This is one flank of the lifting arm of a 3,000 kg welding positioner. Take the hinge axis as datum, with the arm level. An 80 mm hinge pin passes through there, and a boss of 120 mm outside is welded round it on the inner face. The tilt axis lies 1,440 mm forward at the same height. Its bearing cap comes from outside with a 100 mm spigot and six M8 screws on a 120 circle, the first 37.5 degrees above level.

Two 160 mm square cross tubes butt against the inner face, centred 180 and 820 mm forward at axis height. A sheet cover lies flat across the tubes and your part, 80 mm above the axes, with M6 screws at 60, 500, 940 and 1,380.

Worst loads: 71 kN at the hinge, 84 kN at the tilt bearing, and 23 kN m of bending 535 mm forward, where the lift cylinders push. We need 120 a year.

Bending peaks at the lift cylinders and fades toward the tip, so I make the plate deep at the rear and slim in front. The top edge stays straight at 80 mm for the cover; only the lower edge slopes. In 25 mm S355 it is 335 deep at the heel, 295 at the lift point and 160 at the tip. At the lift point, 23 kN m gives 63 MPa.

At the tip, the 100 mm seat leaves 30 mm of steel above and below, of which an M8 hole can take 8. The remaining 2 × 22 × 25 = 1,100 mm² carries 84 kN at 76 MPa.

The plate is laser-cut, with rounded ends and heel. Both axes are line-bored after the arm is welded, so that the two flanks agree. The cover's M6 threads go 14 mm deep into the top edge.

The model, in CadQuery:

```python
"""Arm plate."""

import math
import cadquery as cq

ARM_L = 1440  # lift axis to tilt axis
LEAD_IN = 1
PITCH = {4: 0.7, 5: 0.8, 6: 1, 8: 1.25, 10: 1.5, 12: 1.75, 16: 2}
ARM_COVER_SCREWS = (60, 500, 940, 1380)
EDGE_TAP = 14  # depth of the blind M6 threads for the cover
ARM_T = 25
ARM_R = 80
HEEL, HEEL_R = (260, -165), 90
HINGE_D = 80
CAP_BOLTS = 120
CAP_TURN = 37.5
CAP_SPIGOT = 100


def polar(radius, angle):
    return (radius * math.cos(math.radians(angle)), radius * math.sin(math.radians(angle)))


def round_of(circle, count, start=0):
    return [polar(circle / 2, start + 360 * k / count) for k in range(count)]


def hull(*rounds):
    """The outline that a taut line makes round circles (x, y, r), listed anticlockwise."""
    normals = []
    for (x0, y0, r0), (x1, y1, r1) in zip(rounds, rounds[1:] + rounds[:1]):
        normals.append(math.degrees(math.atan2(y1 - y0, x1 - x0) - math.acos((r0 - r1) / math.hypot(x1 - x0, y1 - y0))))

    def on(circle, angle):
        dx, dy = polar(circle[2], angle)
        return (circle[0] + dx, circle[1] + dy)

    outline = cq.Workplane("XY").moveTo(*on(rounds[-1], normals[-1]))
    for k, circle in enumerate(rounds):
        before, after = normals[k - 1], normals[k]
        outline = outline.lineTo(*on(circle, before)).threePointArc(
            on(circle, before + (after - before) % 360 / 2), on(circle, after)
        )
    return outline.close()


def bore_cutter(d, length):
    """A through bore from z = 0 to length, with a lead-in at both mouths."""
    r = d / 2
    return (
        cq.Workplane("XZ")
        .polyline([(0, 0), (r + LEAD_IN, 0), (r, LEAD_IN), (r, length - LEAD_IN), (r + LEAD_IN, length), (0, length)])
        .close()
        .revolve(360, (0, 0), (0, 1))
    )


def tap_holes(body, d, deep):
    """Blind tapped holes at the points of the workplane, drilled three pitches further."""
    return body.cboreHole(round(d - PITCH[d], 1), d, deep, deep + 3 * PITCH[d])


CAP_HOLES = round_of(CAP_BOLTS, 6, CAP_TURN)

plate = hull((0, 0, ARM_R), (*HEEL, HEEL_R), (ARM_L, 0, ARM_R)).extrude(ARM_T)
plate = plate.cut(
    cq.Workplane("XY", origin=(ARM_L, 0, 0)).pushPoints(CAP_HOLES).circle(8 / 2).extrude(ARM_T)  # M8
)
plate = plate.cut(bore_cutter(HINGE_D, ARM_T))
plate = plate.cut(bore_cutter(CAP_SPIGOT, ARM_T).translate((ARM_L, 0, 0)))
plate = tap_holes(
    plate.copyWorkplane(cq.Workplane("ZX", origin=(0, ARM_R, ARM_T / 2))).pushPoints(
        [(0, along) for along in ARM_COVER_SCREWS]
    ),
    6,
    EDGE_TAP,
)

result = plate
```
